This hand lever shuts a spring-loaded clamp pin through a toggle, and holds it shut.

Datum: its pivot, a 10 mm pin; x outward, z up, clamp shut.
- Rubber buffers flank the hub, 9.2 mm apart.
- The toggle's 8 mm joint pin sits at (−34.4, −6.7), 11° past dead centre, between links 9.6 mm apart.
- The lever must stop itself there, on the lower wall of a 36 mm bore that runs along x through the pivot.
- A switch's 4 mm plunger stands up through that wall at x = −26, to z = −15. The shut lever must press it by 1 to 4.5 mm.
- A release finger pushes its inner edge at (−6, 50) with up to 385 N.
- Opening turns the top outward by 98°. The spring throws it, and it stops hard.
- Shutting takes 7.9 N m; allow 120 N of hand force.
- Covers: end wall at x = 20, underside at z = −44, with a central slot 12 mm wide for the lever. Gloved fingers need 20 mm to them, shut or open.
- Outdoors. 50 a year.

Crank, stop and grip all lie in one plane, so the lever is a flat profile, laser-cut from S355. It is ground to 9 mm to run between the buffers and links, and both pivot holes are drilled in one jig. Grinding leaves sharp edges, and the hand pulls on those of the grip with about 90 N, so 0.3 mm is filed off them. The model shows them square, with a note for the maker. Against rust the lever is then painted, but for hub, crank and holes, which are greased: the hub has only 0.1 mm to each buffer.

The shank rises inside the covers, passes out through their slot and turns down into a grip 70 to 82 mm from the pivot. Shut, the hand has 50 mm to the end wall. Open, the grip lies below the covers, about 25 mm clear. Its middle is 87 mm from the pivot, so 7.9 N m takes about 90 N.

A heel between x = −30 and −22 reaches down to z = −17.4, where the bore's wall stops a 9 mm plate. There it presses the switch's plunger by 2.4 mm.

When the lever is thrown and stopped, the grip's inertia bends the shank most at the hub. It therefore widens from 12 to 17.5 mm there, with a 20 mm fillet into the crank. The finger's 385 N at 50 mm adds only about 42 MPa.

The model, in build123d:

```python
"""Lock handle. About its pivot: the crank, the heel that stops it past dead centre on the case's bore, and the grip.

Drawn lying flat: y is the brief's z, and the plate's thickness runs from z = 0 to 9.
Edges are drawn square: after grinding and before painting, file 0.3 off those of the grip.
"""

import math
from collections import namedtuple
from build123d import *

PITCH = {3: 0.5, 4: 0.7, 5: 0.8, 6: 1, 8: 1.25, 12: 1.5, 16: 1.5}
LEAD_IN = 0.5
GROUND_T = 9  # plate that runs in a fit is ground down from 9.53
CASE_BORE = 36
PIVOT_D = 10
CRANK = 35
OVER_CENTRE = 11
TOGGLE_R = 8
HEEL = (-30, -22)
HANDLE_W, HANDLE_TOP, HANDLE_OUT = 12, 122, 82  # the grip stays 25 clear of the covers all the way round
HANDLE_ROOT, HANDLE_FILLET = 18, 20  # the shank widens toward the hub


def sin(a):
    return math.sin(math.radians(a))


def cos(a):
    return math.cos(math.radians(a))


def tan(a):
    return math.tan(math.radians(a))


KNEE = (-CRANK * cos(OVER_CENTRE), -CRANK * sin(OVER_CENTRE))
Bore = namedtuple("Bore", "at along d depth kind through", defaults=("drill", False))  # kind: drill, flat, tap, ream or seat
DOWN = (0, 0, -1)


def outline(corners):
    """A face from corners (x, y) or (x, y, radius)."""
    points, ends, edges = [Vector(*c[:2]) for c in corners], [], []
    for k, (p, c) in enumerate(zip(points, corners)):
        a, b = (points[k - 1] - p).normalized(), (points[(k + 1) % len(points)] - p).normalized()
        r, half = c[2] if len(c) > 2 else 0, a.get_angle(b) / 2
        ends.append((p + a * (r / tan(half)), p + (a + b).normalized() * (r / sin(half) - r), p + b * (r / tan(half))) if r else (p, None, p))
    for (first, middle, last), following in zip(ends, ends[1:] + ends[:1]):
        if middle is not None:
            edges.append(Edge.make_three_point_arc(first, middle, last))
        if (following[0] - last).length > 1e-6:
            edges.append(Edge.make_line(last, following[0]))
    face = Face(Wire(edges))
    return face if face.normal_at().Z > 0 else -face


def drill(holes):
    """Cuts holes. A blind thread has three pitches of core hole under it, a blind reamed hole 1; seats have a lead-in."""
    for h in holes:
        r, core = h.d / 2, (h.d - PITCH[h.d]) / 2 if h.kind == "tap" else h.d / 2
        wall = [(r + LEAD_IN, 0), (r, LEAD_IN)] if h.kind == "seat" else [(r, 0)]
        wall += [(r, h.depth)]
        if h.kind == "tap" and not h.through:
            wall += [(core, h.depth), (core, h.depth + 3 * PITCH[h.d])]
        if h.kind == "ream" and not h.through:
            wall += [(r - 0.1, h.depth), (r - 0.1, h.depth + 1)]
        point = 0 if h.through or h.kind in ("flat", "seat") else core / tan(59)
        section = Plane.XZ * outline([(0, 0), *wall, (0, wall[-1][1] + point)])
        add(Plane(h.at, z_dir=h.along) * Solid.revolve(section, 360, Axis.Z), mode=Mode.SUBTRACT)


def through(places, d, t, kind="drill"):
    return [Bore((x, y, t), DOWN, d, t, kind, True) for x, y in places]


HANDLE_HOLES = through([(0, 0)], PIVOT_D + 0.1, GROUND_T) + through([KNEE], 8.1, GROUND_T)
HANDLE_STOP = -math.sqrt((CASE_BORE / 2) ** 2 - (GROUND_T / 2) ** 2) + 0.05

w, out = HANDLE_W / 2, HANDLE_OUT
with BuildPart() as part:
    with BuildSketch():
        add(outline([(HANDLE_ROOT - w, -9, 12), (w, HANDLE_TOP - 2 * w, 6), (out - 2 * w, HANDLE_TOP - 2 * w - 20, 18), (out - 2 * w, -w, w), (out, -w, w),
                     (out, HANDLE_TOP - 23, 30), (-w, HANDLE_TOP + 4, 14), (-w, 7.5, HANDLE_FILLET),
                     (KNEE[0], KNEE[1] + TOGGLE_R - 0.5), (KNEE[0], KNEE[1] - TOGGLE_R + 0.5), *[(x, HANDLE_STOP, 2) for x in HEEL]]))
        with Locations(KNEE):
            Circle(TOGGLE_R)
    extrude(amount=GROUND_T)
    drill(HANDLE_HOLES)

result = part.part
```
